Please design the rear eye of a pulling oil cylinder that balances a robot arm. It hangs on a fixed pin and swings through about 27°.

In it sits a sealed roller bearing, 40 × 68 mm, with an outer ring 37 mm wide and a grease groove round that ring's middle. The bearing's centre plane is 34 mm from the column's face, which the eye must not touch. On that side a collar of the pin, 50 mm across, holds the inner ring. On the other side a keeper clamps it, whose disc, 74 mm across, stands 31 mm from the centre plane and must not be touched either. Forward, square to the pin, comes the cylinder's M30×1.5 stud. Its tip ends 38 mm from the pin's axis. A slotted nut, 45 mm across and 7 mm high, locks it with its face 60 mm from that axis, so that the cylinder can be set at the right turn.

The pull varies between 27 and 46 kN with every stroke. A grease gun must reach the bearing from behind. The yearly number is 400.

The bearing seat is the precise feature, so the eye starts as a turned disc, 136 mm in diameter and 60 mm thick. That leaves 4 mm to the column and 1 mm to the keeper's disc. The seat is bored 0.045 mm under 68 for a press fit, and a lip of 62 mm bore stops the outer ring on one side.

A flat is milled 60 mm from the axis for the lock nut. On a 136 mm disc it is 64 mm wide, enough for the 45 mm nut. The M30×1.5 thread runs from there to the bearing seat, 26 mm away, and the stud fills 22 mm of it, so its tip stays 4 mm off the bearing.

Beside the bearing, 34 mm of metal on each side carries 46 kN at about 11 MPa. The front is weaker: there the metal is 26 mm deep, and the thread leaves 30 mm of its 60 mm width. As a beam built in at the middles of the sides, 102 mm apart, with the pull spread over the thread's 30 mm, it bends with about 430 N m. That makes about 130 MPa at 46 kN and 75 MPa at 27 kN, so 26 MPa either way, or some 80 MPa with the thread's notch. Plain S355 bears that under a load that repeats. Opposite the flat, an M10×1 thread takes a grease nipple, and a 5 mm hole leads to the ring's groove.

CAD program (FreeCAD, mm):

```python
"""Cylinder eye.

The pin's axis is z, and z = 0 is the bearing's centre plane. x points forward, to the stud; the column's face lies at z = -34.
"""

import math
import FreeCAD as App
import Part
from FreeCAD import Vector

DRILL_POINT = 140
ROLLER_GRIP = 0.045
NIPPLE_THREAD = 10  # grease nipples DIN 71412 M10x1
EYE_BEARING = (40, 68, 38, 37)
CYLINDER_EYE_D = 136
CYLINDER_EYE_T = 60
CYLINDER_EYE_FLAT = 60
EYE_NUT = (30, 45, 7)  # DIN 981 KM6: thread, outside, height. It locks the cylinder's stud in the eye
EDGE = 1


def point_of(d, angle=DRILL_POINT):
    return d / 2 / math.tan(math.radians(angle / 2))


def spun(corners, axis):
    """A solid of revolution about an axis through the origin, from corners (x, z)."""
    points = [Vector(x, 0, z) for x, z in corners]
    return Part.Face(Part.makePolygon(points + points[:1])).revolve(Vector(0, 0, 0), axis, 360)


r = CYLINDER_EYE_D / 2
top = CYLINDER_EYE_T / 2
seat = (EYE_BEARING[1] - ROLLER_GRIP) / 2
shoulder = (EYE_BEARING[1] - 6) / 2
shoulder_z = -EYE_BEARING[3] / 2

eye = spun([
    (r - EDGE, -top), (r, -top + EDGE), (r, top - EDGE), (r - EDGE, top),
    (seat + EDGE, top), (seat, top - EDGE), (seat, shoulder_z),
    (shoulder + EDGE, shoulder_z), (shoulder, shoulder_z - EDGE),
    (shoulder, -top + EDGE), (shoulder + EDGE, -top),
], Vector(0, 0, 1))

# Nut seat
eye = eye.cut(Part.makeCylinder(92 / 2, 9, Vector(CYLINDER_EYE_FLAT, 0, 0), Vector(1, 0, 0)))

# Cap thread
eye = eye.cut(Part.makeCylinder(EYE_NUT[0] / 2, 33 + 1, Vector(CYLINDER_EYE_FLAT - 33, 0, 0), Vector(1, 0, 0)))

# Grease nipple
pitch, depth = 1, 9
pilot = NIPPLE_THREAD - pitch
deep = depth + 2 * pitch
eye = eye.cut(spun([
    (-r - 1, 0), (-r - 1, NIPPLE_THREAD / 2), (-r + depth, NIPPLE_THREAD / 2),
    (-r + depth, pilot / 2), (-r + deep, pilot / 2), (-r + deep + point_of(pilot), 0),
], Vector(1, 0, 0)))  # its way opens into the outer ring's groove

# Grease way
eye = eye.cut(Part.makeCylinder(5 / 2, (CYLINDER_EYE_D - EYE_BEARING[1]) / 2 + 1, Vector(-r, 0, 0), Vector(1, 0, 0)))

result = eye
Part.show(result)
```
